Under a roller deck hangs the gear motor that drives the rollers through two toothed belts, and it needs a mount. The motor weighs 2.6 kg. It has a 66 mm square face with a 40 mm pilot, 2.5 high, and four M5 threads on a 50 mm square.

Its shaft axis lies 69 below the underside of the deck's steel tray. Two steel ribs run down from the tray on either side, with 116 between their inner faces. The belts run upwards from a pulley about 29 in front of the motor's face, and pull with at most 1.2 kN.

The motor must be able to move 2 down from its nominal place to tension the belts, and 8 up so that they can be lifted over the pulley's flanges. A technician does this with a hex key. One goes in each robot, 100 a year, indoors.

With ribs on both sides and the tray above, a flat plate can be welded along three edges, so nothing needs bending. It is 4.76 mm S235, 116 wide to fill the space between the ribs and 107 high, and ends 38 below the shaft, just past the motor's face.

All openings are upright slots, 10 mm longer than they are wide. Four of 5.5 take the screws, and one of 40.5 guides the motor's pilot so that it slides straight. They are set 3 above the nominal place, which gives the 2 down and 8 up.

Friction alone holds the tension. Four M5 screws at about 5 kN each, with friction of 0.15, hold 3 kN against the belts' 1.2. They keep that force only on a firm seat: paint creeps, and a screw's head, 8.5 across, would rest on just 1.5 at each side of its slot. So each screw gets a steel washer, 10 across and 1 thick, which rests on 2.25 at each side. Both faces of the plate are masked before the deck is painted, 70 wide in the middle and from the lower edge up to 80, which takes in the washers and the motor's face over their whole travel. Indoors, the bare steel gets no more than a film of rust. The motor's own face must be free of paint too, and that is asked of whoever orders the motor. On a washer, a usual head, 5 high, would end 10.8 in front of the motor's face, and the nearer belt, which can run as close as 10, could rub on it. So the screws have low heads, 8.5 across and 3.5 high, which end at 9.3. They are DIN 7984 M5 x 16, and reach 10.2 into the motor's threads. The laser cuts everything in one go, and the rest of the plate is coated with the welded deck.

The model, in build123d:

```python
"""Motor bracket, drawn in its place in the robot.

The origin is on the floor at the robot's centre; z points up and the front is -y. The tray's underside is at z = 733.1,
the motor's shaft at x = -42.5 and z = 664.1, and the motor's face at y = -246.
"""

import math
from build123d import *

SHEET = 1.9
WALL = 4.76
CLEAR = {3: 3.4, 4: 4.5, 5: 5.5, 6: 6.6, 8: 9}  # clearance holes
TRAY_Z = 735
PITCH = 85
ROLLER_Z = 787
DRIVE_SPAN, GEARMOTOR_X, GEARMOTOR_Y, GEARMOTOR_HOLES = 130, -PITCH / 2, -246, 50
GEARMOTOR_Z = ROLLER_Z - math.sqrt(DRIVE_SPAN**2 - GEARMOTOR_X**2)
TAKE_UP, SLACKEN = 2, 8  # it slides down to tension its belts, and up until they pass over the flanges
BRACKET_W = 116
BRACKET_LOW = GEARMOTOR_Z - 38
UP = (0, 0, 1)
RIGHT = (1, 0, 0)
FRONT = (0, -1, 0)
SIDES = (1, -1)
CUT = Mode.SUBTRACT


def on(x, y, z, way=UP):
    """A place on a face that looks along way; on a wall its own y points up."""
    return Location(Plane((x, y, z), x_dir=RIGHT if way[2] else Vector(UP).cross(Vector(way)), z_dir=way))


def within(outer, inner):
    return [a * b for a in outer for b in inner]


def grid(dx, dy, z=0):
    return [Pos(i * dx / 2, j * dy / 2, z) for i in SIDES for j in SIDES]


GEARMOTOR = on(GEARMOTOR_X, GEARMOTOR_Y, GEARMOTOR_Z, FRONT)
GEARMOTOR_SCREWS = within([GEARMOTOR], grid(GEARMOTOR_HOLES, GEARMOTOR_HOLES, WALL))


def block(x0, x1, y0, y1, z0, z1, mode=Mode.ADD):
    with Locations(((x0 + x1) / 2, (y0 + y1) / 2, (z0 + z1) / 2)):
        Box(abs(x1 - x0), abs(y1 - y0), abs(z1 - z0), mode=mode)


# Both faces stay free of paint, 70 wide in the middle and from the lower edge up to 80: the motor and the screws' washers bear there
with BuildPart() as bracket:
    block(GEARMOTOR_X - BRACKET_W / 2, GEARMOTOR_X + BRACKET_W / 2, GEARMOTOR_Y - WALL, GEARMOTOR_Y, BRACKET_LOW, TRAY_Z - SHEET)
    middle = Pos(0, (SLACKEN - TAKE_UP) / 2, 0)
    with BuildSketch(*[Plane(place * middle) for place in GEARMOTOR_SCREWS]):
        SlotCenterToCenter(TAKE_UP + SLACKEN, CLEAR[5], rotation=90)
    extrude(amount=-WALL, mode=CUT)
    with BuildSketch(Plane(GEARMOTOR * middle)):
        SlotCenterToCenter(TAKE_UP + SLACKEN, 40.5, rotation=90)
    extrude(amount=WALL, mode=CUT)

result = bracket.part
```
